- Keeps a battery pack from rattling or shifting in a window robot. One lies under the pack and one over it.
- The pack is 34.5 x 53 x 21 mm and weighs 78 g. Its long edges are rounded at 2.5 mm, so each face is flat over 29.5 x 53 mm.
- Floor and cover of the bay are flat, parallel and 22.8 mm apart.
- Load: when the safety rope catches a fall, the pack pushes with about 28 N along its 53 mm side.
- The pack warms as it charges and must not be pressed hard.
- 100,000 a year.

Floor and cover leave 1.8 mm beside the 21 mm pack. Two pads of 1 mm foam fill that with 10 % of squeeze each: enough to stop rattle, and gentle on soft cells.

Self-adhesive foam, cut on a steel-rule die, needs no other fixing. The pad is 28.5 x 50 mm, so it lies wholly on the pack's flat face and its edges don't curl round the rounded ones. The corners are rounded at 3 mm, so they don't lift.

In a caught fall, even one pad alone would see only 28 N over about 1,420 mm², or 0.02 MPa in shear.

CAD program (CadQuery, mm):

```python
"""Battery pad."""

import cadquery as cq

BATTERY = (34.5, 53, 21)
BATTERY_PAD = 1

result = (
    cq.Workplane("XY")
    .rect(BATTERY[0] - 6, BATTERY[1] - 3)
    .extrude(BATTERY_PAD)
    .edges("|Z")
    .fillet(3)
)
```
